An 800 W blower in a robot vacuum's dock breathes out downward, right above the mains electrics. Your duct takes that warm air to the rear vents. Datum: floor and dock's middle, y to the rear, mm.

The blower's pot ends at z 84, on an axis at (0, 4). Its foot is 83.3 across and is sealed by foam tape, 4 wide and 1.5 thick, that wants squeezing to about 1.1. Two leads, 4.9 wide side by side, cross the foot at 130 degrees from +x, just below it. The vents are ten slots of 3.4 x 28 at x 32 to 81.5, z 60 to 88, in a bowed wall whose inner face runs from y 96 at x 32 to y 90 at x 81.5.

Bosses for 2.9 mm thread-forming screws end at z 92 at (-52, 4) and (94, 30). Stay above z 54 for the wiring, and between x 25 and 92 behind y 60. The air runs in short bursts. 100,000 a year.

Hot air next to mains parts calls for a closed, flame-retardant duct, so this is one moulding in ABS V0: a round cup under the pot and a flat spout to the vents.

The cup is 85.6 mm across at its mouth, which leaves the tape about 1.1 mm. Where the spout opens, over some 77 degrees, the roof's edge alone would put only 2.4 mm behind the tape instead of 4, and the tape could roll off as the duct is pushed on. So a lip, 2 mm thick, hangs from that edge to z 87.5 or just below, and the slide's top has a step to pass under it. Beside the lip's front half the slide couldn't draw out past it, so the roof is 5 mm thick there, over some 0.4 cm², and may sink a little, out of sight. The cup is 34 mm deep inside, so air has 26 mm below the pot to turn in. A notch with sides leaning 3 degrees takes the leads. They fill only its bottom, but the pot's foot stands 1.1 mm behind the rest, so about 17 mm² stay open, 2% of the vents' area.

The spout is 60 x 36 mm outside and about 56 x 33 mm inside at its mouth, 1,840 mm². The ten slots together have 940 mm², so the duct isn't the narrow place. Its end follows the bow of the wall. A slide from the rear forms the spout, and the cup opens upward.

Two ears, 2 mm thick, meet the bosses from below, so the duct goes on after the blower and comes off with two screws.

The model, in build123d:

```python
"""Outlet duct."""

import math
from build123d import *

DRAFT = 0.6
SHUT = 3  # lean of an edge along which the halves of a mould shut on each other
WALL = 2.0
THIN = 1.6  # the spout's floor and roof at its mouth
CLEAR = 3.2
DOCK_X = 139.4
DOCK_DEPTH = 100.4
DOCK_CORNER, DOCK_FLAT, DOCK_WALL = 69.4, 25, 2.3
BASE_Z = 1
BULKHEAD = 98
BLOWER_Y = 4
POT_FLOOR = 84
POT_WAIST = 42.5
OUTLET_CUP_D = 85.6
LIP_Z = 87.2  # under the lip that backs the tape over the spout, at the cup's axis
BLOWER_LEAD_WAY = 130
OUTLET_DUCT_X = (27, 87)
OUTLET_DUCT_Z = (56, 92)
OUTLET_EARS = [(-52, 4), (94, 30)]


def sin(degrees):
    return math.sin(math.radians(degrees))


def cos(degrees):
    return math.cos(math.radians(degrees))


def tan(degrees):
    return math.tan(math.radians(degrees))


def polar(r, degrees, about=(0, 0)):
    return about[0] + r * cos(degrees), about[1] + r * sin(degrees)


def face_of(edges):
    face = Face(Wire(edges))
    return face if face.normal_at().Z > 0 else -face


def poly(points, r=0):
    face = face_of(Wire.make_polygon(points).edges())
    return face.fillet_2d(r, face.vertices()) if r else face


def rect(x0, x1, y0, y1, r=0):
    return poly([(x0, y0), (x1, y0), (x1, y1), (x0, y1)], r)


def centred(x, y, w, h, r=0):
    return rect(x - w / 2, x + w / 2, y - h / 2, y + h / 2, r)


def disc(x, y, d):
    return Pos(x, y) * Face(Wire.make_circle(d / 2))


def hull(circles, grow=0):
    """The outline stretched round circles (x, y, r), which are listed anticlockwise."""
    circles = [(x, y, r + grow) for x, y, r in circles]
    pairs = list(zip(circles, circles[1:] + circles[:1]))
    ways = [math.degrees(math.atan2(b[1] - a[1], b[0] - a[0]) - math.acos((a[2] - b[2]) / math.dist(a[:2], b[:2]))) for a, b in pairs]
    edges = []
    for (a, b), before, way in zip(pairs, ways[-1:] + ways, ways):
        sweep = (way - before) % 360
        edges.append(Edge.make_three_point_arc(*(polar(a[2], before + sweep * k / 2, a) for k in range(3))))
        edges.append(Edge.make_line(polar(a[2], way, a), polar(b[2], way, b)))
    return face_of(edges)


def slot(a, b, d):
    return hull([(*a, d / 2), (*b, d / 2)])


def trace(start, steps):
    """An outline from start: a point draws a line, a pair of points an arc through the first to the second."""
    edges, here = [], start
    for step in steps:
        curved = isinstance(step[0], tuple)
        edges.append(Edge.make_three_point_arc(here, *step) if curved else Edge.make_line(here, step))
        here = step[1] if curved else step
    return face_of(edges + ([Edge.make_line(here, start)] if math.dist(here, start) > 1e-6 else []))


def prism(face, a, b, along="Z", draft=DRAFT):
    """A sketch drawn at a and extruded to b, narrowing by the draft. Sketches lie in x y (along Z), y z (X) or x z (Y)."""
    plane, a, b = {"Z": (Plane.XY, a, b), "X": (Plane.YZ, a, b), "Y": (Plane.XZ, -a, -b)}[along]
    solid = Solid.extrude(face.faces()[0], (0, 0, b - a))
    if draft:
        walls = [f for f in solid.faces() if abs(f.normal_at().Z) < 0.5]
        solid = solid.draft(walls, Plane.XY, math.copysign(1, b - a) * draft)
    return plane.offset(a).location * solid


def block(face, a, b, along="Z"):
    return prism(face, a, b, along, 0)


def rod(u, v, d, a, b, along="Z"):
    return block(disc(u, v, d), a, b, along)


def turn(degrees, shape):
    return Rot(0, 0, degrees) * shape


def flat(items):
    return [s for item in items for s in (flat(item) if isinstance(item, (list, tuple)) else item.solids())]


def join(*solids):
    add(flat(solids))


def cut(*solids):
    add(flat(solids), mode=Mode.SUBTRACT)


def rounded(core, r, end=-1):
    """A core with the rim of its top face rounded, or of its bottom face if end is 0."""
    return core.fillet(r, core.faces().sort_by(Axis.Z)[end].edges())


def plan(z, inset=0):
    """The dock's outline at height z: flat ends, round corners, and a bowed front and back."""
    inset += (z - BASE_Z) * tan(DRAFT)
    cx, r = DOCK_X - DOCK_CORNER, DOCK_CORNER - inset
    drop = DOCK_DEPTH - DOCK_FLAT
    bow = (cx**2 + drop**2 - DOCK_CORNER**2) / (2 * (drop - DOCK_CORNER))
    a = math.degrees(math.acos(cx / (bow - DOCK_CORNER)))
    at = lambda sx, sy, degrees: (sx * (cx + r * cos(degrees)), sy * (DOCK_FLAT + r * sin(degrees)))
    half = lambda s: [(at(s, s, a / 2), at(s, s, a)), ((0, s * (DOCK_DEPTH - inset)), at(-s, s, a)), (at(-s, s, a / 2), at(-s, s, 0)), at(-s, -s, 0)]
    return trace(at(1, 1, 0), half(1) + half(-1))


def outlet_core():
    """The outlet duct's way to the vents, and all behind its end."""
    (x0, x1), (z0, z1) = OUTLET_DUCT_X, OUTLET_DUCT_Z
    way = prism(rect(x0 + WALL, x1 - WALL, z0 + THIN, z1 - THIN, 2), DOCK_DEPTH, BLOWER_Y - 22, "Y", 0.5)
    way = way.fillet(WALL / 2, way.faces().sort_by(Axis.Y)[0].edges())
    # a step in the slide's top passes under the lip; it leans and widens to the front, so that the slide draws out to the rear
    lip_r = OUTLET_CUP_D / 2 + WALL
    way -= Pos(0, BLOWER_Y, LIP_Z) * Rot(0.5, 0, 0) * block(hull([(0, 0, lip_r), (0, -30, lip_r + 0.3)]), 0, 9)
    return way + (block(rect(x0 - 3, x1 + 3, z0 - 3, z1 + 3), 70, 130, "Y") - prism(plan(BASE_Z, DOCK_WALL + 0.05), BASE_Z, BULKHEAD))


def lead_notch():
    """Lets the blower's leads out through the cup's wall; they fill its bottom."""
    return Pos(0, BLOWER_Y) * turn(BLOWER_LEAD_WAY, prism(centred(POT_WAIST + 1, 0, 8, 4.9), POT_FLOOR - 2.5, OUTLET_DUCT_Z[1], draft=-SHUT))


(x0, x1), (z0, z1) = OUTLET_DUCT_X, OUTLET_DUCT_Z
with BuildPart() as duct:  # a cup on the pot's foot, and a spout to the vents
    join(prism(disc(0, BLOWER_Y, OUTLET_CUP_D + 2 * WALL), z1, z0), prism(rect(x0, x1, BLOWER_Y - 24.4, DOCK_DEPTH, 3), z1, z0))
    join([block(slot(p, (p[0] * 0.83, p[1]), 8), z1 - WALL, z1) for p in OUTLET_EARS])
    cut(rounded(prism(disc(0, BLOWER_Y, OUTLET_CUP_D), z1, z0 + WALL), WALL / 2, 0), outlet_core(), lead_notch(), [rod(*p, CLEAR, z1 - WALL, z1) for p in OUTLET_EARS])

result = duct.part
```
